A survey drone needs 150 removable covers a year over its battery hatch, light enough to lift with one hand and tight in rain. Measured from the hatch's centre and the underside of the cover's edge, with the nose toward -y, it spans an upstand of 312 x 524 mm that rises 3 mm, a flight controller of 72 x 52 mm at the centre that reaches 25 mm, and battery leads that reach about 44 mm at x = 62, y = ±42; 4 mm studs fasten it at (±169, ±110) and (±60, ±275). A compass fin stands at the rear on a plane that falls backward at 35.6° from y = 168, z = 85, with two M3 screws 48 and 90 mm down that slope and a 9 mm cable hole at 69 mm.

A large, light hood at 150 a year is a job for formed sheet: PC, thermoformed, 1.4 mm wall, then trimmed and drilled.

The fin's plane sets the high point at the rear. From there one plane falls to 7.5 mm at the nose, at about 10°. It still leaves 46 mm inside over the front battery leads and 49 mm over the controller's front edge. Leaning side facets and low shoulders bring the height down toward the edges, and each shoulder has a groove 2.5 mm deep.

The raised part starts on a 324 x 536 mm outline, which clears the upstand. Its risers have 10° of draft, so it leaves the tool.

The flange outside it measures 356 x 566 mm and gives the studs and a seal a flat seat. The stud holes are 4.5 mm, for 4 mm studs.

The part in build123d (millimetres):

```python
"""Lid."""

import functools
import math
from build123d import *

LOW = (Align.CENTER, Align.CENTER, Align.MIN)
HIGH = (Align.CENTER, Align.CENTER, Align.MAX)
CLEAR_M3 = 3.4
LID_WALL = 1.4
LID_RIM = [(70, 283), (125, 264), (159, 222), (178, 140)]  # one quarter of the flange, which lies on the hull and not flush in it
LID_FOOT = [(90, 268), (120, 258), (151, 218), (162, 150)]  # one quarter of the raised part
LID_DRAFT, LID_ROUND = 10, 3
NOSE_H, RIDGE_Y, RIDGE_H, TAIL_H = 7.5, 168, 85, 13.5
CHEEK_X, CHEEK_SPREAD, CHEEK_LEAN = 131, 3.5, 40  # the side facet: its foot at y = 0, its spread to the rear, its lean
CREASE_Y, CREASE_RISE, CREASE_FOLD = -8, 21, 4  # a fold across that facet: where it leaves the foot, its rise to the rear, its angle
SHOULDER_H, SHOULDER_FALL, SHOULDER_END = 19, 22, 133
GROOVE, GROOVE_AT, GROOVE_DEPTH, GROOVE_TAPER = (140, 9), (26, -98), 2.5, 35  # in each shoulder; GROOVE_AT: down from the facet's foot, and along it
LID_STUDS = [(u * x, v * y) for x, y in ((169, 110), (60, 275)) for u in (-1, 1) for v in (-1, 1)]  # captive; pushed to lock, a quarter turn to open
STUD_HOLE = 4.5
TAIL_SLOPE = math.degrees(math.atan2(RIDGE_H - TAIL_H, LID_FOOT[0][1] - RIDGE_Y))
FIN_SCREWS, FIN_CABLE, FIN_CABLE_D = (48, 90), 69, 9  # down the rear slope from the ridge


def polar(radius, angle, z=0):
    return Vector(radius * math.cos(math.radians(angle)), radius * math.sin(math.radians(angle)), z)


REAR_SLOPE = Plane((0, RIDGE_Y, RIDGE_H), x_dir=(1, 0, 0), z_dir=(0, math.sin(math.radians(TAIL_SLOPE)), math.cos(math.radians(TAIL_SLOPE))))


def all_round(quarter):
    """A doubly symmetric outline from the corners of one quarter, anticlockwise."""
    half = [*quarter[::-1], *((-x, y) for x, y in quarter)]
    return [*half, *((-x, -y) for x, y in half)]


def rounded_outline(quarter, radius):
    with BuildSketch() as outline:
        Polygon(*all_round(quarter), align=None)
        fillet(outline.vertices(), radius)
    return outline.sketch


def facet(point, bearing, tilt):
    """A plane whose outward normal is tilted from upright toward that bearing."""
    return Plane(point, z_dir=polar(math.sin(math.radians(tilt)), bearing, math.cos(math.radians(tilt))))


def cut_to(planes, inset):
    with BuildPart() as block:
        with Locations((0, 0, -12)):
            Box(600, 800, 150, align=LOW)
        for plane in planes:
            split(bisect_by=plane.offset(-inset), keep=Keep.BOTTOM)
    return block.part


@functools.cache
def lid_form(wall, base=(420, 620)):
    """A wedge with a folded facet and a grooved shoulder cut into each side, on a base plate, wall inside the outer skin."""
    foot, nose_y = all_round(LID_FOOT), -LID_FOOT[0][1]
    front = facet((0, nose_y, NOSE_H), -90, math.degrees(math.atan2(RIDGE_H - NOSE_H, RIDGE_Y - nose_y)))
    risers = [facet((*a, LID_WALL), math.degrees(math.atan2(b[1] - a[1], b[0] - a[0])) - 90, 90 - LID_DRAFT) for a, b in zip(foot, foot[1:] + foot[:1])]
    cheeks, shoulders = ([facet((way * CHEEK_X, 0, SHOULDER_H), 90 - way * (90 + CHEEK_SPREAD), tilt) for way in (1, -1)] for tilt in (90 - CHEEK_LEAN, SHOULDER_FALL))
    wedge = cut_to([front, REAR_SLOPE, *risers], LID_ROUND)
    folds = []
    for way, cheek in zip((1, -1), cheeks):
        along = polar(1, 90 - way * CHEEK_SPREAD)
        crease = along.rotate(Axis((0, 0, 0), cheek.z_dir), way * CREASE_RISE)
        folds.append(Plane(cheek.origin + along * CREASE_Y, z_dir=cheek.z_dir.rotate(Axis((0, 0, 0), crease), way * CREASE_FOLD)))
    profile = cut_to(cheeks, wall) + cut_to(folds, wall) + cut_to([*shoulders, facet((0, SHOULDER_END, SHOULDER_H), 90, SHOULDER_FALL)], wall)
    with BuildPart() as form:
        add(wedge)
        offset(amount=LID_ROUND - wall)
        add(profile, mode=Mode.INTERSECT)
        with Locations((0, 0, LID_WALL - wall)):
            Box(*base, 20, align=HIGH)
        for way, shoulder in zip((1, -1), shoulders):
            with BuildSketch(Plane(shoulder.origin, x_dir=polar(1, 90 - way * CHEEK_SPREAD), z_dir=shoulder.z_dir)):
                with Locations((GROOVE_AT[1], -way * GROOVE_AT[0])):
                    SlotOverall(*(size + 2 * wall / math.cos(math.radians(GROOVE_TAPER)) for size in GROOVE))
            extrude(amount=-GROOVE_DEPTH - wall, taper=GROOVE_TAPER, mode=Mode.SUBTRACT)
    return form.part


def lid_slope_holes():
    """(across, down the slope, diameter)"""
    return [*((0, down, CLEAR_M3) for down in FIN_SCREWS), (0, FIN_CABLE, FIN_CABLE_D)]


outside, inside, rim = lid_form(0), lid_form(LID_WALL), rounded_outline(LID_RIM, 60)
with BuildPart() as lid:
    add(outside)
    add(inside, mode=Mode.SUBTRACT)
    extrude(rim, amount=2 * RIDGE_H, mode=Mode.INTERSECT)
    with Locations(*LID_STUDS):
        Cylinder(STUD_HOLE / 2, 4 * LID_WALL, mode=Mode.SUBTRACT)
    for across, down, d in lid_slope_holes():
        with Locations(REAR_SLOPE * Pos(across, down)):
            Cylinder(d / 2, 4 * LID_WALL, mode=Mode.SUBTRACT)

result = lid.part
```
